Background: a hydraulic cylinder lifts a tractor's blade. Its foot is welded to the outside of the hull's 7.9 mm front plate and tries to fold that plate.

Requirements, from the plate's inner face and the top of the floor sheet:

- Stiffen the plate behind the cylinder's foot, on the centre line.
- The cylinder pushes down on its foot with up to 12.6 kN, 90 mm ahead of the plate's outer face. The foot's weld ends 40 mm above the floor.
- The plate is held by the floor at 0 and by the roof at 603 mm.
- A horizontal stay plate crosses the centre line with its underside at 528 mm. The piece ends there and is joined to it.
- Switch nuts and leads leave 25 mm free on each side of the centre line. Behind the plate, 60 mm is free, up to a sensor's lead that crosses there.
- Dry side of a painted hull. 100 a year.

12.6 kN at 90 mm makes 1.13 kN·m, which enters the plate near its foot and fades toward the roof. The rib follows that. It is 45 mm deep for the lowest 138 mm, then tapers to 25 mm at the stay.

It is laser-cut from 12.7 mm S355 plate, welded in and powder coated. Taken alone, the foot section has 12.7 x 45² / 6 = 4,290 mm³, so the full moment gives about 264 MPa, below the steel's 355. The front plate, acting as a flange, lowers this. Halfway up the taper the moment has fallen to about half, and the shallower section is stressed less than the foot.

A flat plate on edge takes only 6.4 mm on each side of the centre line, so the switches beside it stay within reach. The rib runs the full 528 mm from floor to stay, so both ends are held.

The lower corner against the plate is cut off by 10 x 10 mm, because the fillet weld between floor and plate runs through it and would hold a square corner off. The rib has its full 45 mm again 10 mm above the floor, well below the end of the cylinder foot's weld at 40 mm.

The model, in CadQuery:

```python
"""Front rib. Takes the lift cylinder's moment off the front plate

x = 0 is the plate's inner face, and the rib lies toward -x. z counts from the ground: the floor sheet's top is at 263.42.
"""

import cadquery as cq

GA10 = 3.42
PL13 = 12.7
TUBE = 38.1
FLOOR_Z = 260
TOWER_Z = 870
FLOOR_TOP = FLOOR_Z + GA10
WINDOW_Z = (FLOOR_TOP + TUBE, 660)
FRONT_RIB_DEEP = (45, 25)  # at its foot and its head
SOCKET_LONG = 80
STAY_Z = TOWER_Z - GA10 - SOCKET_LONG + 5

foot, head = FRONT_RIB_DEEP

# The corner at the floor is clipped for the weld between floor and plate
result = (
    cq.Workplane("XZ")
    .polyline(
        [
            (0, FLOOR_TOP + 10),
            (0, STAY_Z),
            (-head, STAY_Z),
            (-foot, WINDOW_Z[0] + 100),
            (-foot, FLOOR_TOP),
            (-10, FLOOR_TOP),
        ]
    )
    .close()
    .extrude(PL13 / 2, both=True)
)
```
